At the foot of each drone leg, a pair of these parts joins the leg to a skid at right angles. Ideally both of the pair are the same.

Datum: where the two axes cross; z up the leg, y along the skid, mm.

- Leg: carbon tube 20 x 18, ending at z 10.5. It leans 15° from upright, about the skid's axis.
- Skid: 14 outside diameter, running straight through.
- The skid's axis rides 11 above the ground, and nothing may touch there.
- Hard landing: 167 N upward on the skid's tip, 220 from the leg, so 37 N m in the joint, and twist in the leg.
- Joined once; never opened for service.
- Wet grass, knocks, low weight.
- 1200 a year.

At 1200 a year of one shape, a mould pays. The joint is split through both tube axes, so each half is an open shell that leaves the mould without slides. Glass-filled nylon gives stiffness and takes knocks.

The leg is held over 31.5 mm and the skid over up to 44 mm. Both seats are 0.1 mm over size for epoxy, and the bond carries the landing's moment. Epoxy holds poorly on bare nylon, so the seats are abraded and primed first. Four M3 screws close the halves flange on flange, so they don't bend the shells. Every hole has a shallow hexagon that fits a nut or a screw head, so the two halves are identical.

Walls are 2.4 mm. The block below the leg's end is cored out, which avoids a thick lump, and the tube ends above the rim that remains, by 0.2 mm at the split and, because of the draft, 0.03 mm at the back of the shell. Drafts of 1 to 3° free the part. The shell reaches 9.4 mm below the skid's axis, which leaves 1.6 mm to the ground.

The model, in CadQuery:

```python
"""Skid tee half. One of two like shells: four screws hold them flange on flange, and the leg and the skid are bonded between them."""

import math

import cadquery as cq

M25, M3, M4 = 2.5, 3, 4
CLEAR = {M25: 2.8, M3: 3.3, M4: 4.4}
NUT_FLATS = 5.5
GLUE_GAP = 0.1
LEG_D = 20
LEG_BORE = 18
SLEEVE_D = 14
TEE_L, TEE_H, TEE_WALL, TEE_FLOOR, TEE_PLAY, TEE_FILLET = 44, 42, 2.4, 10.5, 0.2, 0.8
DRAFT, SHUT_OFF = 1, 3  # the second where the mould's halves close on each other
TEE_SCREW_Y, TEE_SCREW_Z, TEE_FLANGE, TEE_BOSS_R, TEE_NUT_DEPTH = 15.7, (14, 35), 3.5, 4.8, 1.2
TEE_SCREWS = [(side * TEE_SCREW_Y, z) for z in TEE_SCREW_Z for side in (-1, 1)]


def tee_block(bottom=-SLEEVE_D, draft=SHUT_OFF):
    return (
        cq.Workplane("YZ")
        .center(0, (bottom + TEE_H) / 2)
        .rect(TEE_L, TEE_H - bottom)
        .extrude(LEG_D, taper=draft)
    )


def tee_bores():
    return (
        cq.Workplane("XY")
        .circle((LEG_D + GLUE_GAP) / 2)
        .extrude(TEE_H)
        .intersect(tee_block(TEE_FLOOR - TEE_PLAY, DRAFT))
        .union(cq.Solid.makeCone(SLEEVE_D / 2 - TEE_WALL - 1, LEG_BORE / 2, TEE_FLOOR + TEE_PLAY))
        .union(cq.Workplane("XZ").cylinder(TEE_L, (SLEEVE_D + GLUE_GAP) / 2))
        .intersect(tee_block())
    )


leg, skid = LEG_D / 2 + TEE_WALL, SLEEVE_D / 2 + TEE_WALL
edge, top = TEE_SCREW_Y + TEE_BOSS_R, TEE_SCREW_Z[1] + TEE_BOSS_R


def flange_outline(x, inset=0):
    """The flange's outline at a height over the parting face."""
    y, z, r = edge - inset, top - inset, TEE_BOSS_R - inset
    return (
        cq.Workplane("YZ", origin=(x, 0, 0))
        .moveTo(-y, inset)
        .lineTo(y, inset)
        .lineTo(y, z - r)
        .tangentArcPoint((y - r, z), relative=False)
        .lineTo(r - y, z)
        .tangentArcPoint((-y, z - r), relative=False)
        .close()
        .val()
    )


def is_interior(e):
    """Whether an edge lies in a corner between the leg, the skid and the flange."""
    c = e.Center()
    along_skid = 1 < c.z < TEE_FLOOR - 0.1 and abs(c.y) < edge
    along_leg = LEG_D / 2 + 1 < abs(c.y) < leg
    return c.x > 0.1 and (along_skid or along_leg)


flange = cq.Solid.makeLoft(
    [flange_outline(0), flange_outline(TEE_FLANGE, TEE_FLANGE * math.tan(math.radians(DRAFT)))]
)
screw_holes = cq.Workplane("YZ").pushPoints(TEE_SCREWS).circle(CLEAR[M3] / 2).extrude(LEG_D)
nut_pockets = (
    cq.Workplane("ZY", origin=(TEE_FLANGE, 0, 0))
    .pushPoints([(z, y) for y, z in TEE_SCREWS])
    .polygon(6, (NUT_FLATS + TEE_PLAY) / math.cos(math.radians(30)))
    .extrude(TEE_NUT_DEPTH)
)

tee = (
    cq.Workplane("XZ")
    .polyline([(0, 0), (SLEEVE_D / 2, 0), (leg, TEE_FLOOR), (leg, TEE_H - 1), (leg - 1, TEE_H), (0, TEE_H)])
    .close()
    .revolve(360, (0, 0), (0, 1))
    .union(cq.Workplane("XZ").cylinder(TEE_L, skid))
    .rotate((0, 0, 0), (0, 0, 1), 180)  # puts the round faces' seams on the side that is cut away
    .intersect(tee_block())
    .union(flange)
)
tee = tee.edges().filter(is_interior).fillet(TEE_FILLET)

result = tee.cut(tee_bores()).cut(screw_holes).cut(nut_pockets)
```
